Design the top of a sealed battery, 300,000 a year: it closes six cells, carries their valves and holds two terminals. Heights are from the case's underside, x and y from its centre, front at -y.

- Case: shoulder at 105.5, rim at 108.5, 107.8 x 67.4 mm outside and 1 mm thick, partitions 1 mm thick at 17.8 mm pitch, all epoxied.
- Metal links cross the partitions at y = 7.5 and -7.5 in turn, rear first. They are 9.6 x 9 mm, top at 114, and need epoxy all round.
- Posts, 6 mm, at (±45, -5.8), each with a 6 x 1.5 O-ring.
- Terminals at (±45, -25), top at 129, feet 13.6 x 13.3 mm, centred at y = -22.65, with 10 mm tails back to the posts, potted. A 12 mm cable eye may hang in front, centred at 123.35. Under each foot are two slots for keys, 8.2 x 1.8 mm and 1.5 mm deep, at y = -27 and -19.
- Six rubber valve caps, 7.5 mm bore, 1.5 mm top, 0.5 mm lift.
- A porous disc, 8 x 4 mm, that all gas must cross.
- A flush cover, 103 x 40.6 x 1.5 mm, with two 13 mm ears that run forward over the tails to y = -12.5. Its 10 mm spigot reaches 3 mm down round the disc's upper half and is slotted towards the outlet. Cover and spigot are glued in, so that no gas goes round the disc.

The strap allows 131 mm, the tray 114 x 71. Polarity must be readable; the positive terminal is the one at x = 45.

Epoxy has to seal the rim, links and terminals, so the lid is ABS, which bonds to it. It is injection moulded with all openings facing up or down.

Below, grooves 1.6 mm wide leave 0.3 mm of glue on each side of the 1 mm walls. Five troughs, closed at 115 mm, leave about 1 mm of epoxy above and round the links.

Each terminal's well has its floor at 111 mm and is potted to the ledge at 117 mm. A 12 mm eye clears that ledge by 0.35 mm. Two keys locate the terminal and lift it for resin to run under. An 8.3 mm bore squeezes each O-ring by 23%.

The nozzles are 8 mm across, to stretch the caps. They stand at 16.5 mm pitch, because at 17.8 mm the end collars would run into the chamber's wall. Slots lead gas under the disc and out above it.

Guard ribs rise between the terminals, and raised signs mark the poles. Shelf and ribs are cored to 2 mm walls, save for 4 mm webs over the partitions, which may leave sink marks on the shelf.

The model, in CadQuery:

```python
"""Lid."""

import math

import cadquery as cq

LENGTH, WIDTH, HEIGHT = 113, 70, 129
DRAFT = 0.5
RIB_DRAFT = 1
CORE_DRAFT = 2
CELLS, CELL_PITCH, CELL_W, CELL_R = 6, 17.8, 65.4, 1.8
PARTITION = 1
RIM_Z = 108.5
TONGUE_H = 3
GLUE_GAP = 0.3
GLUE_BED = 0.5
CELL_L = CELL_PITCH - PARTITION
INNER_L = CELLS * CELL_PITCH - PARTITION
SKIRT_Z = RIM_Z - TONGUE_H
LUG_Y = 7.5
TAB_T = 3.5
TAB_W = 9
TAB_GAP = 0.8
BRIDGE_T, BRIDGE_GAP, LINK_RESIN = 3.5, 2, 1
POST_Y = -5.8
POST_LEAD = 0.5
BRIDGE_TOP = RIM_Z + BRIDGE_GAP + BRIDGE_T
LID_R, BEVEL, EDGE_R = 3.2, 2.5, 0.7
DECK_L, DECK_W, DECK_R, DECK_FRONT = LENGTH - 2 * BEVEL, WIDTH - 2 * BEVEL, 2.1, -13
GUARD_X, GUARD_W, SHELF_FRONT = 31.5, 7.4, -32.2
MARK_X, MARK_Y, MARK_D, SIGN_L, SIGN_W = 20, -24.3, 8.4, 7, 1.3
CHAMBER_L, CHAMBER_FRONT, CHAMBER_BACK, CHAMBER_R = 103.2, -11, 29.8, 0.8
WELL_W, WELL_FRONT, WELL_BACK, WELL_R = 15.6, -30.3, -15, 0.4
BEVEL_Z, LEDGE_Z, SHELF_Z = 111, 117, 124  # the ledge clears a 12 mm eye on a terminal's front hole
MARK_DEPTH, SIGN_H, MARK_SLOPE = 0.5, 0.4, 40
LID_WALL, LIP_T, LIP_LEAD, RIB_T, COVER_SEAT, CHANNEL_BACK = 2, 1, 0.4, 1.2, 1, 1
SEAT_D = 8.3
SEAT_DEPTH = 4
CUP_D = 9.8
BOSS_D = 11
POST_HOLE = 6.2
KEY_L = 8
KEY_W = 1.6
KEY_H = 1.5
KEY_YS = (-2, 6)
TROUGH_L, TROUGH_W = PARTITION + 2 * (TAB_GAP + TAB_T + LINK_RESIN), TAB_W + 2 * LINK_RESIN
GROOVE_Z = RIM_Z + GLUE_BED
CEILING_Z = BRIDGE_TOP + LINK_RESIN
CHAMBER_Z = CEILING_Z + LID_WALL
WELL_Z = GROOVE_Z + LID_WALL
SEAT_Z = WELL_Z - SEAT_DEPTH
VALVE_PITCH, VALVE_Y, NOZZLE_D, NOZZLE_BORE, NOZZLE_LEAD = 16.5, 20, 8, 5, 0.4
COLLAR_D, GAS_SLOT = 14.5, 2
CAP_TOP = 1.5
CAP_LIFT = 0.5
DISC_Y, DISC_D, DISC_T, DISC_GRIP, DISC_BORE = 7.5, 8, 4, 0.2, 6.5
SPIGOT_D = 10
SPIGOT_H = 3
COVER_GAP = 0.1
NOTCH_Y = 5
NOTCH_W = 3
NOTCH_DEPTH = 1
COVER_T = 1.5
COVER_Z = HEIGHT - COVER_T
NOZZLE_Z = COVER_Z - CAP_LIFT - CAP_TOP
DISC_Z = COVER_Z - SPIGOT_H - DISC_T / 2
TERMINAL_X = 45
TERMINAL_Y = -25
STANDOFF = 1
CHANNEL_W = CHAMBER_L - 2 * TERMINAL_X
POLES = (-TERMINAL_X, TERMINAL_X)


def row(count, pitch):
    """Evenly spaced places about zero."""
    return [(i - (count - 1) / 2) * pitch for i in range(count)]


def bands(width, y0, y1, xs=(0,)):
    """A rectangle from y0 to y1 about each x, as its length, width and places."""
    return width, y1 - y0, [(x, (y0 + y1) / 2) for x in xs]


def rounded(length, width, radius=0):
    """Sketches a rectangle; without a radius its corners stay sharp."""
    outline = cq.Sketch().rect(length, width)
    return outline.vertices().fillet(radius) if radius else outline


def narrowing(amount, angle):
    """How far a drafted side moves in over the amount."""
    return abs(amount) * math.tan(math.radians(angle))


def drafted(length, width, places, z, amount, angle=DRAFT, radius=0):
    """Extrudes a rectangle at each place from z; a positive angle narrows it on the way."""
    if angle < 0:  # drawn from the wide end, so that sharp corners stay sharp
        flare = narrowing(amount, -angle)
        return drafted(
            length + 2 * flare, width + 2 * flare, places, z + amount, -amount, -angle, radius and radius + flare
        )
    return (
        cq.Workplane(origin=(0, 0, z))
        .pushPoints(places)
        .placeSketch(rounded(length, width, radius))
        .extrude(amount, taper=angle)
    )


def coned(radius, places, z, amount, angle=RIB_DRAFT):
    """A drafted round at each place from z; a positive angle narrows it on the way."""
    cone = cq.Solid.makeCone(
        radius, radius - narrowing(amount, angle), abs(amount), cq.Vector(0, 0, 0), cq.Vector(0, 0, amount)
    )
    return cq.Workplane(origin=(0, 0, z)).pushPoints(places).eachpoint(lambda loc: cone.moved(loc), True)


VALVES = [(x, VALVE_Y) for x in row(CELLS, VALVE_PITCH)]
LINKS = [(x, LUG_Y * (-1) ** i) for i, x in enumerate(row(CELLS - 1, CELL_PITCH))]  # rear and front in turn
POSTS = [(x, POST_Y) for x in POLES]
CELL_PLACES = [(x, 0) for x in row(CELLS, CELL_PITCH)]
DISC_X = VALVES[-1][0]
DISC = [(DISC_X, DISC_Y)]

guards = (-GUARD_X, GUARD_X)
shelf = (
    drafted(*bands(2 * GUARD_X, SHELF_FRONT, CHAMBER_FRONT), LEDGE_Z, SHELF_Z - LEDGE_Z)
    .faces(">Z")
    .edges("<Y")
    .fillet(EDGE_R / 2)
)

# Skirt and bevel
skirt = drafted(LENGTH, WIDTH, [(0, 0)], SKIRT_Z, BEVEL_Z - SKIRT_Z, radius=LID_R)
inset = narrowing(BEVEL_Z - SKIRT_Z, DRAFT)
bevel = (
    cq.Workplane()
    .placeSketch(
        rounded(LENGTH - 2 * inset, WIDTH - 2 * inset, LID_R - inset).moved(cq.Location(cq.Vector(0, 0, BEVEL_Z))),
        rounded(DECK_L, DECK_W, DECK_R).moved(cq.Location(cq.Vector(0, 0, LEDGE_Z))),
    )
    .loft(ruled=True)
)

# Deck, guard ribs and the shelf between them
deck_h = HEIGHT - LEDGE_Z
notch_x = GUARD_X + GUARD_W / 2 + WIDTH / 2
web = (  # rounds the inner corners between deck and guard ribs
    cq.Workplane(origin=(0, DECK_FRONT, LEDGE_Z))
    .box(DECK_L - 4 * DECK_R, -DECK_FRONT, deck_h, centered=(True, True, False))
    .cut(drafted(*bands(2 * GUARD_X - GUARD_W, -WIDTH, DECK_FRONT), LEDGE_Z, deck_h, -DRAFT, DECK_R))
    .cut(drafted(*bands(WIDTH, -WIDTH, DECK_FRONT, (-notch_x, notch_x)), LEDGE_Z, deck_h, -DRAFT, DECK_R))
)
deck = (
    drafted(*bands(DECK_L, DECK_FRONT, DECK_W / 2), LEDGE_Z, deck_h, radius=DECK_R)
    .union(drafted(*bands(GUARD_W, -DECK_W / 2, 0, guards), LEDGE_Z, deck_h, radius=DECK_R))
    .union(web)
    .faces(">Z")
    .edges()
    .fillet(EDGE_R)
)
lid = skirt.union(bevel).union(deck).union(shelf)

# Polarity marks: raised signs in shallow dishes
marks = [(-MARK_X, MARK_Y), (MARK_X, MARK_Y)]
lid = (
    lid.cut(coned(MARK_D / 2, marks, SHELF_Z, -MARK_DEPTH, MARK_SLOPE))
    .union(drafted(SIGN_L, SIGN_W, marks, SHELF_Z - MARK_DEPTH, SIGN_H, MARK_SLOPE))
    .union(drafted(SIGN_W, SIGN_L, marks[1:], SHELF_Z - MARK_DEPTH, SIGN_H, MARK_SLOPE))
)

# Valve chamber; a seat all round, ribs, collars and resin dams carry the cover
depth = CHAMBER_Z - COVER_Z
lid = lid.cut(  # the terminals' channels take the front corners
    drafted(*bands(CHAMBER_L, CHAMBER_FRONT, CHAMBER_BACK), COVER_Z, COVER_T, -DRAFT, CHAMBER_R)
).cut(
    drafted(
        *bands(CHAMBER_L - 2 * COVER_SEAT, CHAMBER_FRONT + COVER_SEAT, CHAMBER_BACK - COVER_SEAT), COVER_Z, depth
    )
)
wall_l = CHAMBER_L / 2 - DISC_X
ribs = (
    drafted(*bands(RIB_T, CHAMBER_FRONT, CHAMBER_BACK, row(CELLS, VALVE_PITCH)), COVER_Z, depth, -RIB_DRAFT)
    .union(
        drafted(
            *bands(CHANNEL_W + 2 * RIB_T, CHAMBER_FRONT, CHANNEL_BACK + RIB_T, POLES), COVER_Z, depth, -RIB_DRAFT
        )
    )
    .union(coned(COLLAR_D / 2, VALVES, COVER_Z, depth, -RIB_DRAFT))
    .cut(coned(COLLAR_D / 2 - RIB_T, VALVES, COVER_Z, depth))
    # the arrester's collar, and a wall that parts the outlet from the chamber
    .union(coned(SPIGOT_D / 2 + RIB_T, DISC, COVER_Z, depth, -RIB_DRAFT))
    .union(
        drafted(wall_l, RIB_T, [(DISC_X + wall_l / 2, DISC_Y + RIB_T / 2)], COVER_Z, depth, -RIB_DRAFT)
    )
)
lid = lid.union(ribs).cut(
    cq.Workplane(origin=(0, 0, COVER_Z)).pushPoints(VALVES).box(COLLAR_D + RIB_T, GAS_SLOT, 2 * GAS_SLOT)
)

# Gas comes in under the flame arrester and leaves above it, through the cover's spigot, for the notch
lid = (
    lid.cut(coned(SPIGOT_D / 2 + COVER_GAP, DISC, COVER_Z, -SPIGOT_H - COVER_GAP))
    .cut(cq.Workplane(origin=(DISC_X, DISC_Y, DISC_Z)).circle((DISC_D - DISC_GRIP) / 2).extrude(DISC_T))
    .cut(coned(DISC_BORE / 2, DISC, COVER_Z, depth))
    .cut(drafted(DISC_D, GAS_SLOT, [(DISC_X - DISC_D / 2, DISC_Y)], COVER_Z, -2 * DISC_T, RIB_DRAFT))
    .cut(
        cq.Workplane(origin=(DISC_X, NOTCH_Y, COVER_Z - NOTCH_DEPTH)).box(
            wall_l, NOTCH_W, NOTCH_DEPTH, centered=(False, True, False)
        )
    )
)

# Filling and valve nozzles
nozzle = (
    coned(NOZZLE_D / 2, [(0, 0)], NOZZLE_Z, CHAMBER_Z - NOZZLE_Z, -RIB_DRAFT)
    .faces(">Z")
    .edges()
    .chamfer(NOZZLE_LEAD)
)
for x, y in VALVES:
    lid = lid.union(nozzle.translate((x, y, 0)))
lid = lid.cut(coned(NOZZLE_BORE / 2, VALVES, NOZZLE_Z, CEILING_Z - NOZZLE_Z, -RIB_DRAFT))

# Terminal wells, each with a channel that runs back under the cover to the post
lid = lid.cut(
    drafted(*bands(WELL_W, WELL_FRONT, WELL_BACK, POLES), WELL_Z, HEIGHT - WELL_Z, -DRAFT, WELL_R)
).cut(drafted(*bands(CHANNEL_W, TERMINAL_Y, CHANNEL_BACK, POLES), WELL_Z, HEIGHT - WELL_Z, -DRAFT))

# Two keys on a well's floor locate the terminal and hold it up, so that resin runs under it
inset = narrowing(STANDOFF + KEY_H, CORE_DRAFT)
key = (
    cq.Workplane()
    .slot2D(KEY_L, KEY_W)
    .workplane(offset=STANDOFF + KEY_H)
    .slot2D(KEY_L - 2 * inset, KEY_W - 2 * inset)
    .loft(ruled=True)
)
for x in POLES:
    for y in KEY_YS:
        lid = lid.union(key.translate((x, TERMINAL_Y + y, WELL_Z)))

# Underside: a lip enters each cell and leaves glue grooves for rim and partitions, with a trough at each link
groove = PARTITION + GLUE_GAP
grooves = drafted(
    INNER_L + 2 * groove, CELL_W + 2 * groove, [(0, 0)], SKIRT_Z, GROOVE_Z - SKIRT_Z, radius=CELL_R + groove
).cut(
    drafted(
        CELL_L - 2 * GLUE_GAP,
        CELL_W - 2 * GLUE_GAP,
        CELL_PLACES,
        SKIRT_Z,
        GROOVE_Z - SKIRT_Z,
        -DRAFT,
        CELL_R - GLUE_GAP,
    )
)
lid = (
    lid.cut(grooves)
    .edges(
        cq.selectors.BoxSelector(
            (1 - LENGTH / 2, 0.5 - WIDTH / 2, SKIRT_Z - 1),
            (LENGTH / 2 - 1, WIDTH / 2 - 0.5, SKIRT_Z + 1),
            boundingbox=True,
        )
    )
    .chamfer(LIP_LEAD)
)
lid = lid.cut(drafted(TROUGH_L, TROUGH_W, LINKS, SKIRT_Z, CEILING_Z - SKIRT_Z, radius=LINK_RESIN))

# Each cell's gas space rises into the lid, except under the wells
inset = GLUE_GAP + LIP_T
for top in (GROOVE_Z, CEILING_Z):
    space = drafted(
        CELL_L - 2 * inset, CELL_W - 2 * inset, CELL_PLACES, SKIRT_Z, top - SKIRT_Z, radius=CELL_R - inset
    ).cut(
        drafted(
            TROUGH_L + 2 * LIP_T, TROUGH_W + 2 * LIP_T, LINKS, SKIRT_Z, top - SKIRT_Z, -DRAFT, LINK_RESIN + LIP_T
        )
    )
    if top > WELL_Z:
        space = space.cut(
            drafted(*bands(CELL_L, -WIDTH / 2, CHANNEL_BACK + LID_WALL, POLES), SKIRT_Z, top - SKIRT_Z, -DRAFT)
        )
    lid = lid.cut(space)

# Shelf and guard ribs are cored out from below, cell by cell
for width, xs, top in ((2 * GUARD_X + GUARD_W, (0,), SHELF_Z), (GUARD_W, guards, HEIGHT)):
    rise = top - LID_WALL - CEILING_Z
    core = (
        drafted(*bands(width - 2 * LID_WALL, SHELF_FRONT + LID_WALL, DECK_FRONT, xs), CEILING_Z, rise)
        .cut(
            drafted(
                *bands(PARTITION + 2 * (GLUE_GAP + RIB_T), -WIDTH / 2, 0, row(CELLS - 1, CELL_PITCH)),
                CEILING_Z,
                rise,
                -DRAFT,
            )
        )
        .cut(
            drafted(
                TROUGH_L + 2 * RIB_T, TROUGH_W + 2 * RIB_T, LINKS, CEILING_Z, rise, -DRAFT, LINK_RESIN + RIB_T
            )
        )
    )
    lid = lid.cut(core)

# Bosses that centre the posts and hold their O-rings
boss = cq.Workplane(origin=(0, 0, SKIRT_Z)).circle(BOSS_D / 2).extrude(GROOVE_Z - SKIRT_Z)
# The O-ring's bore has a flared mouth that leads the ring in and then fills with resin
post_seat = (
    cq.Workplane("XZ")
    .polyline(
        [
            (0, SKIRT_Z),
            (POST_HOLE / 2 + POST_LEAD, SKIRT_Z),
            (POST_HOLE / 2, SKIRT_Z + POST_LEAD),
            (POST_HOLE / 2, SEAT_Z),
            (SEAT_D / 2, SEAT_Z),
            (SEAT_D / 2, WELL_Z - LID_WALL),
            (CUP_D / 2, WELL_Z),
            (0, WELL_Z),
        ]
    )
    .close()
    .revolve(360, (0, 0, 0), (0, 1, 0))
)
for x, y in POSTS:
    lid = lid.union(boss.translate((x, y, 0))).cut(post_seat.translate((x, y, 0)))

result = lid
```
